Please design the piston for our hand-driven burette pump. Two work in each burette, so we need 8,000 a year.

It runs in a ground glass bore of 12 mm, with a stroke of 11.05 mm. Take the chamber's floor as zero. A 1 mm thick end seal with a 9 mm hole lies on the floor, and the glass stands on it. At the bottom of the stroke the driving rod's shoulder is 11.85 mm above the floor. The rod is 6 mm square and ends in an M3 stud 7.2 mm long.

As little air as possible may stay behind at the stroke's end. The seal must stay tight for years at 15 to 40 °C. A 7.5 x 2 mm FKM O-ring is available to press it outward at 15 % squeeze, but only on the dry side.

The liquid is water, ethanol, or acid or alkali up to 1 mol/L. Thrust reaches 85 N if the tip is blocked.

PTFE resists all these liquids and slides on glass without grease. It can't be injection moulded, so the piston is turned from bar, with the sealing land and thread cut in one chucking.

The body is 11.9 mm across and clears the glass. Only a land 1.5 mm long touches it, 12.09 mm across. It sits on a skirt about 0.5 mm thick, which the O-ring behind it can still push outward after the PTFE has crept. The ring's groove runs from 7.5 to 10.9 mm in diameter. That is 1.7 mm for a 2 mm cord, so 15 % squeeze. It is open at the back, where the ring slides in over the 7.5 mm stem and stays dry.

A nose 8.6 mm across and 1 mm high fills the end seal's hole and drives the air out. With a total length of 11.7 mm it stops 0.15 mm above the floor.

The M3 hole ends 2.5 mm short of the nose's face, so no liquid reaches the steel stud.

The model, in CadQuery:

```python
"""Piston. z = 0 is the nose's face, which stops 0.15 mm above the chamber's floor; z points up to the rod."""

import cadquery as cq

PLAY = 0.2
SEAL_GRIP = 0.09
BORE = 12
SEAL_H = 1
SEAL_BORE = 9
PISTON_H = 11.7
STUD_H = 7.2
SKIRT_Z = (2.8, 6)
SKIRT_BORE = 10.9
PISTON_CORE = 7.5


def ring(outside, bore, height):
    return cq.Workplane("XY").circle(outside / 2).circle(bore / 2).extrude(height)


LIP_R, SKIRT_R, NOSE_D = (BORE + SEAL_GRIP) / 2, BORE / 2 - 0.05, SEAL_BORE - 2 * PLAY
PISTON_LINE = [
    (SKIRT_R, SEAL_H),
    (SKIRT_R, SKIRT_Z[0]),
    (LIP_R, 3.2),
    (LIP_R, 4.7),
    (SKIRT_R, 5.1),
    (SKIRT_R, SKIRT_Z[1]),
    (PISTON_CORE / 2, SKIRT_Z[1]),
    (PISTON_CORE / 2, PISTON_H),
]

piston = (
    cq.Workplane("XZ")
    .polyline([(0, SEAL_H), *PISTON_LINE, (0, PISTON_H)])
    .close()
    .revolve(360, (0, 0, 0), (0, 1, 0))
)
# fills the end seal at the stroke's end, and so drives the air out
piston = piston.union(cq.Workplane("XY").circle(NOSE_D / 2).extrude(SEAL_H))
# the O-ring lies behind the skirt, on the dry side
piston = piston.cut(ring(SKIRT_BORE, PISTON_CORE, PISTON_H).translate((0, 0, SKIRT_Z[0])))
piston = piston.faces(">Z").workplane(origin=(0, 0, 0)).hole(3, STUD_H + 1)
piston = piston.faces(">Z").workplane(origin=(0, 0, 0)).hole(2.5, STUD_H + 2)

result = piston
```
